Design the hinged cover of a forearm socket, over the back and thumb side. Distances run from the socket's end face toward the elbow; angles from the back of the hand toward the thumb.
- Hinge: two M4 screws at 26 mm, on an axis at 106°, put in from outside through tabs of the main shell. A washer face lies 22 mm from the arm's middle at each side. The cover's ends pass inside the tabs.
- Opening: 31°, adjustable friction. The front edge stops against the wrist's aluminium clamp, 37 mm in diameter, which lies 6 to 21 mm back.
- Stump: from 132 mm back, 52 mm across, widening to 68 mm at the elbow; 4 mm foam between.
- Sensor: 37 × 17 × 5.1 mm, at 168 mm, 35°, level with the foam.
- Lead jack: 12 × 9.6 mm with its foot, on the outside at 111 mm, 96°, its mouth toward the hand but turned 20° to the palm; its inner plug must pass through.
- Cable clips, 6 × 7 mm, inside: at 73 mm, 35° and 75°; at 92 mm, 83°.
- Load: a strap at 30 N, pressing with up to 60 N.
- Sweat; 50 a year, each to its wearer.

The cover follows one wearer's arm, so I print it in PA12 powder, without tooling.

Its front is narrowed to pass inside the tabs and ends in two tongues, 2.2 mm thick at the washer's flat. The screws come from outside and nobody can hold a nut inside, so each tongue has a stepped boss with a hexagonal pocket that traps an M4 lock nut. Friction is then set with one key.

The wall is 2 mm at the very front. From 27 to 66 mm back it is 3.5 mm, because the pivots and the opening stop lever it there. Further back it is mostly 2.5 to 4 mm, between the outside and a conical bore. The cone lets the foam be cut flat.

The front edge, 19.5 mm back, lets the cover open about 31°. The outside is a smooth loft that swells about 1 mm between its first two rows, so the edge's inner corner lies about 26.1 mm out from the screws' axis and 6.5 mm ahead of it. At 31° it has come in to 26.1 × cos 31° − 6.5 × sin 31° = 19.0 mm, and there it meets the clamp, whose face lies 18.5 + 0.6 = 19.1 mm from that axis.

The sensor's pocket is sunk 0.5 mm at its middle. As the bore curves up at both sides, this brings the sensor about level with 4 mm foam. An 8.4 by 5 mm slot passes the jack's inner plug, and the jack's foot then covers it.

The part in FreeCAD (millimetres):

```python
"""Flap. Y = 0 is the socket's end face and the elbow lies toward -Y, so the brief's distances are negative here; +X is the back of the hand, +Z the thumb side."""

import math
import FreeCAD as App
import Part
from FreeCAD import Vector

SOCKET_ROWS = [(0, 0.7, 25.8), (-31, -0.9, 27.4), (-62, -2.7, 28.2), (-93, -4.8, 30.4), (-124, -7.3, 32.9), (-155, -9, 35.7),
               (-186, -10.1, 38.7), (-217, -10.4, 40.3), (-248, -10.4, 41.3), (-279, -10.4, 42.2)]
SHELL_WALL = 2
SHELL_BLANK = 7
FLAP_BORE, FLAP_BORE_Y = ((-47, -0.7, 22.4), (-247, -16.7, 42)), -66
DOUBLER, DOUBLER_Y = 1.5, -27  # from here to its bore the flap is thicker, where its stop and pivots lever it
FLAP_TUCK = (5.2, 5.2, 2.2, 0, 0, 0, 0, 0, 0, 0)  # the flap narrows to pass inside the side tabs
FLAP_TRIM = [(-19.5, 20), (-19.5, 55), (-19.5, 85), (-19.5, 106), (-22, 120), (-30, 121), (-41, 112), (-49, 103), (-54, 94), (-59, 94), (-64, 103),
             (-83, 108), (-107, 109), (-128, 109), (-147, 109), (-168, 109), (-179, 103), (-186, 93), (-191, 78), (-193, 63), (-192, 45), (-188, 26),
             (-187, 10), (-189, -8), (-184, -22), (-170, -29), (-140, -31), (-105, -30), (-70, -29), (-46, -28), (-36, -33), (-32.5, -52), (-32.5, -75),
             (-30, -88), (-22, -88), (-19.5, -74), (-19.5, -45), (-19.5, -15)]
PIVOT_Y = -26
PIVOT_ANGLE = 106
TONGUE_R = (22, 19.8)
PIVOT_HOLE = 4.4
PIVOT_BOSS = 12
NUT_FLATS, NUT_TRAP = 7, ((12.4, 1), (9.8, 3.2))  # steps of the boss that traps the lock nut: diameter, height
STUD_AT, STUD_D, STUD_H = (-144, 9), 6, 1.2
PLUG_GRIP = 0.04
SENSOR_Y, FLAP_SENSOR_ANGLE, FLAP_SINK = -168, 35, 0.5  # sunk in the bore, so that it lies level with the padding
SENSOR = (37, 17, 5.1)
JACK_AT = (-111, 96)
JACK_SLANT = 20
JACK = (9, 9.6, 4.2)
JACK_FOOT = (3, 0.7)
JACK_SLOT = (8.4, 5, 0.5)  # the slot passes the lead's inner plug, and the jack's foot closes it
CLIPS_AT = [(-73, FLAP_SENSOR_ANGLE), (-73, 75), (-92, 83)]
CLIP = (6, 7, 0.8)
CLIP_SEAT = 0.4


def frame(origin, x_dir, z_dir):
    return App.Placement(origin, App.Rotation(x_dir, Vector(), z_dir, "ZXY"))


def placed(placement, shape):
    return shape.transformed(placement.toMatrix())


def block(x0, x1, y0, y1, z0, z1):
    return Part.makeBox(x1 - x0, y1 - y0, z1 - z0, Vector(x0, y0, z0))


def rounded_block(length, width, radius, z0, z1, x=0):
    """Centred on x, with its upright edges rounded."""
    body = block(x - length / 2, x + length / 2, -width / 2, width / 2, z0, z1)
    upright = [e for e in body.Edges if abs(e.Vertexes[0].Z - e.Vertexes[1].Z) > 0.001]
    return body.makeFillet(radius, upright)


def rod(d, z0, z1):
    return Part.makeCylinder(d / 2, z1 - z0, Vector(0, 0, z0))


def radial(angle):
    """The way out from the arm's axis."""
    return Vector(math.cos(math.radians(angle)), 0, math.sin(math.radians(angle)))


def socket_row(y):
    """The socket's middle and radius at y."""
    a, b = next((a, b) for a, b in zip(SOCKET_ROWS, SOCKET_ROWS[1:]) if y >= b[0])
    t = (y - a[0]) / (b[0] - a[0])
    return Vector(a[1] + t * (b[1] - a[1]), y, 0), a[2] + t * (b[2] - a[2])


def socket_point(y, angle, out=0):
    middle, radius = socket_row(y)
    return middle + radial(angle) * (radius + out)


def socket_face(y, angle, out=0):
    """Tangent to the socket: X toward the hand, Z outward."""
    along = (socket_point(y + 8, angle) - socket_point(y - 8, angle)).normalize()
    return frame(socket_point(y, angle, out), along, radial(angle) - along * radial(angle).dot(along))


def forearm(inset):
    sections = []
    for (y, x, radius), tuck in zip(SOCKET_ROWS, FLAP_TUCK):
        across = frame(Vector(x, y, 0), radial(PIVOT_ANGLE + 90), Vector(0, 1, 0))
        ellipse = Part.Ellipse(Vector(0, 0, 0), radius - inset, radius - inset - tuck)
        sections.append(Part.Wire(placed(across, ellipse.toShape())))
    return Part.makeLoft(sections, True, False, False, 8)


def cone_of(bore):
    """The bore's apex, with Z along its axis toward the elbow, and its taper in radians."""
    (y0, x0, r0), (y1, x1, r1) = bore
    run = Vector(x1 - x0, y1 - y0, 0)
    apex = Vector(x0, y0, 0) - run * (r0 / (r1 - r0))
    return frame(apex, Vector(0, 0, 1).cross(run), run), math.atan2(r1 - r0, run.Length)


def bore_face(bore, y, angle, inward=0):
    """Tangent to the bore, square under that place of the outside: X toward the hand, Z toward the skin."""
    apex, taper = cone_of(bore)
    at = apex.inverse().multVec(socket_point(y, angle))
    turn = App.Rotation(Vector(0, 0, 1), math.degrees(math.atan2(at.y, at.x))) * App.Rotation(Vector(0, 1, 0), math.degrees(taper))
    line = apex * App.Placement(Vector(0, 0, 0), turn)
    origin = line.multVec(Vector(-inward, 0, at.z * math.cos(taper) + math.hypot(at.x, at.y) * math.sin(taper)))
    return frame(origin, line.Rotation.multVec(Vector(0, 0, -1)), line.Rotation.multVec(Vector(-1, 0, 0)))


def bore_room(bore):
    """Its seam lies on the side where the shell is open."""
    apex, taper = cone_of(bore)
    start, end = (apex.inverse().multVec(socket_row(y)[0]).z for y in (-35, -260))
    cone = Part.makeCone(start * math.tan(taper), end * math.tan(taper), end - start, Vector(0, 0, start))
    turn = App.Placement(Vector(0, 0, 0), App.Rotation(Vector(0, 0, 1), PIVOT_ANGLE + 90))
    return placed(apex * turn, cone)


def length_of(room, y0, y1):
    return room.common(block(-70, 70, y0, y1, -70, 70))


def trimmed(wall, trim, keep):
    """The wall, cut square to its face along a trim line; the side that holds the point keep stays."""
    runs = [0.0]
    for a, b in zip(trim, trim[1:] + trim[:1]):
        runs.append(runs[-1] + (socket_point(*b) - socket_point(*a)).Length)
    knots = [runs[0], *runs[4::4], runs[-1]]
    rails = []
    for out in (-13, 4):
        rail = Part.BSplineCurve()
        rail.interpolate(Points=[socket_point(y, angle, out) for y, angle in trim], PeriodicFlag=True, Parameters=runs)
        rails.append([rail.toShape(a, b) for a, b in zip(knots, knots[1:])])
    knife = Part.makeCompound([Part.makeRuledSurface(*pair) for pair in zip(*rails)])
    knife.sewShape()
    pieces = wall.generalFuse([knife])[0]
    return next(part for part in pieces.Solids if part.isInside(keep, 1e-6, False))


def sensor_pocket():
    return rounded_block(SENSOR[0] + 0.4, SENSOR[1] + 0.4, 2.2, 0, SENSOR[2])


def jack_slot(depth):
    return rounded_block(*JACK_SLOT, -depth, 1, -JACK_FOOT[0] / 2)


def jack_seat():
    return block(-JACK[0] / 2 - JACK_FOOT[0], JACK[0] / 2, -JACK[1] / 2, JACK[1] / 2, -2, 0)


def nut_trap():
    """Z = 0 is the tongue's inner face."""
    wide, narrow = [rod(d, -high, 0.6) for d, high in NUT_TRAP]
    return wide.fuse(narrow).removeSplitter()


def nut_pocket():
    corner_r = (NUT_FLATS - PLUG_GRIP) / 2 / math.cos(math.radians(30))
    angles = [math.radians(30 + 60 * i) for i in range(6)]
    corners = [Vector(corner_r * math.cos(a), corner_r * math.sin(a), 0) for a in angles]
    return Part.Face(Part.makePolygon(corners + corners[:1])).extrude(Vector(0, 0, -7))


PIVOTS = [frame(socket_row(PIVOT_Y)[0], Vector(0, 1, 0), radial(PIVOT_ANGLE + half)) for half in (0, 180)]
JACK_FACE = socket_face(*JACK_AT, 0.3) * App.Placement(Vector(0, 0, 0), App.Rotation(Vector(0, 0, 1), JACK_SLANT))
CLIPS = [bore_face(FLAP_BORE, *at, CLIP_SEAT) for at in CLIPS_AT]
SENSOR_FACE = bore_face(FLAP_BORE, SENSOR_Y, FLAP_SENSOR_ANGLE, -FLAP_SINK)


def make_flap():
    stud_r = (STUD_D ** 2 / 4 + STUD_H ** 2) / (2 * STUD_H)
    flap = forearm(0).cut(forearm(SHELL_BLANK))
    flap = trimmed(flap, FLAP_TRIM, socket_point(-124, 20, -1))
    flap = flap.cut(length_of(forearm(SHELL_WALL + DOUBLER), FLAP_BORE_Y, -5))
    flap = flap.cut(length_of(forearm(SHELL_WALL), DOUBLER_Y, -5))
    flap = flap.cut(length_of(bore_room(FLAP_BORE), -300, FLAP_BORE_Y)).removeSplitter()
    stud = Part.makeSphere(stud_r, Vector(0, 0, 0), Vector(0, 0, 1), 30, 90, 360)
    clip_seat = block(-CLIP[0] / 2, CLIP[0] / 2, -CLIP[1] / 2, CLIP[1] / 2, -1.5, 0)
    flap = flap.fuse([placed(JACK_FACE, jack_seat()), *(placed(clip, clip_seat) for clip in CLIPS),
                      placed(socket_face(*STUD_AT, STUD_H - stud_r), stud)]).removeSplitter()
    # Each tongue has a flat for the nylon washer and traps its lock nut, so that the friction is set from outside.
    for pivot in PIVOTS:
        inner_face = pivot * App.Placement(Vector(0, 0, TONGUE_R[1]), App.Rotation())
        flap = flap.fuse([placed(pivot, rod(10, TONGUE_R[1], TONGUE_R[0])), placed(inner_face, nut_trap())]).removeSplitter()
        flap = flap.cut([placed(pivot, block(-PIVOT_BOSS / 2 - 0.6, PIVOT_BOSS, -20, 20, TONGUE_R[0], 30)),
                         placed(inner_face, nut_pocket()), placed(pivot, rod(PIVOT_HOLE, 15, 30))]).removeSplitter()
    return flap.cut([placed(JACK_FACE, jack_slot(6)), placed(SENSOR_FACE, sensor_pocket())]).removeSplitter()


result = make_flap()
Part.show(result)
```
